- A hand knob for the clamps of a camera support vest, ten to a vest: 3,000 a year.
- It goes on M6 studs and bolts that offer 9 mm of thread. On some it is locked and turns the stud; on others it runs as a nut and presses on a flat face.
- The hardest-worked one holds a slide by friction against 185 N, which takes about 620 N of clamping.
- Bare or gloved fingers must manage that without a tool.
- Sweat, rain and knocks; it sits close to clothing.

Fingers have to make 620 N on an M6 thread. With 50 N on each wing at 10 mm, the torque is 1 N·m, and 1 / (0.2 × 0.006) = 830 N.

So the wings span 26 mm and rise to 17, above a hub 9 mm high that uses all the thread offered. They taper from the 13 mm hub to rounded tips 5 mm thick. Left as sharp right angles, the edges all round the wings' sides would bite into bare fingers at 50 N and fray cloth, so every outer edge above the foot has a 1 mm radius.

At 3,000 a year that curved shape suits investment casting better than milling each one from bar. Stainless 304 casts well and needs no coat that would wear off. But two of the ten run as nuts on stainless studs, and there dry threads can gall and seize, so those studs get anti-seize paste.

The gate sits on the foot, where grinding it off also makes the flat, 13 mm wide, that presses on the work. Then the hub is tapped right through.

The part in build123d (millimetres):

```python
"""Wing knob."""

import math
from functools import cache
from build123d import *

Z = Vector(0, 0, 1)
PLAN = Plane.XY
SIDE = Plane.XZ
CUT, KEEP = Mode.SUBTRACT, Mode.INTERSECT


def polar(r, angle, centre=(0, 0)):
    return centre[0] + r * math.cos(math.radians(angle)), centre[1] + r * math.sin(math.radians(angle))


def closed(arcs):
    """The face inside corners (one point each) and arcs (three points each), joined by lines."""
    edges = []
    for this, following in zip(arcs, arcs[1:] + arcs[:1]):
        if len(this) == 3:
            edges.append(Edge.make_three_point_arc(*this))
        if (following[0] - this[-1]).length > 1e-6:
            edges.append(Edge.make_line(this[-1], following[0]))
    face = Face(Wire(edges))
    return face if face.normal_at().Z > 0 else -face


def poly(points, radius=0):
    """A polygon with rounded corners; a third number gives a corner its own radius."""
    corners, arcs = [Vector(*p[:2]) for p in points], []
    for k, p in enumerate(corners):
        r = points[k][2] if len(points[k]) > 2 else radius
        a, b = (corners[k - 1] - p).normalized(), (corners[(k + 1) % len(corners)] - p).normalized()
        half = math.radians(a.get_angle(b)) / 2
        straight = not r or half > 1.57
        arcs.append([p] if straight else [p + a * (r / math.tan(half)), p + (a + b).normalized() * (r / math.sin(half) - r), p + b * (r / math.tan(half))])
    return closed(arcs)


def around(*circles):
    """The outline that runs anticlockwise round circles (x, y, radius); a negative radius is a hollow, none a corner."""
    circles, headings, arcs = [(*c, 0)[:3] for c in circles], [], []
    for (x0, y0, r0), (x1, y1, r1) in zip(circles, circles[1:] + circles[:1]):
        headings.append(math.degrees(math.atan2(y1 - y0, x1 - x0) - math.asin((r1 - r0) / math.hypot(x1 - x0, y1 - y0))))
    for k, (x, y, r) in enumerate(circles):
        sweep = (headings[k] - headings[k - 1]) % 360 - 360 * (r < 0)
        arcs.append([Vector(*polar(r, headings[k - 1] - 90 + f * sweep, (x, y))) for f in ((0, 0.5, 1) if r else (0,))])
    return closed(arcs)


def flipped(points, side=-1):
    return [(side * p[0], *p[1:]) for p in points]


def symmetric(points):
    """A right half, completed by its mirror image."""
    return list(points) + [p for p in flipped(points)[::-1] if p[0]]


def prism(plane, sketches, start, stop, mode=Mode.ADD):
    """Extrudes sketches between two heights over a plane."""
    for sketch in sketches if isinstance(sketches, list) else [sketches]:
        extrude(plane.offset(min(start, stop)) * sketch, amount=abs(stop - start), dir=plane.z_dir, mode=mode)


def hollow(spots, way, *profile):
    """Round holes from spots along way; profile is (diameter, depth) from the mouth inward."""
    section = SIDE * poly([(0, 0), *[(d / 2, depth) for d, depth in profile], (0, profile[-1][1])])
    add([Plane(spot, z_dir=way) * Solid.revolve(section, 360, Axis.Z) for spot in spots], mode=CUT)


def drill(spots, way, d, depth):
    hollow(spots, way, (d, 0), (d, depth))


@cache
def make_wing_knob():
    with BuildPart() as knob:
        # Drawn past the tips and the hub, which the plan view then cuts to size with clean edges
        prism(SIDE, poly(symmetric([(6.5, 0), (6.5, 2, 2.1), (19.5, 12), (19.5, 17), (6, 17, 2), (5, 9, 2.1)])), -7, 7)
        prism(PLAN, around((0, 0, 6.5), (10.5, 0, 2.5)) + around((0, 0, 6.5), (-10.5, 0, 2.5)), 0, 18, KEEP)
        # For fingers and cloth: all edges above the foot but the smooth joints, which run along Y or Z
        above = knob.edges().filter_by(lambda e: e.center().Z > 0.1)
        fillet(above.filter_by(Axis.Y, reverse=True).filter_by(Axis.Z, reverse=True), 1)
        drill([(0, 0, 0)], Z, 6, 9)
    return knob.part


result = make_wing_knob()
```
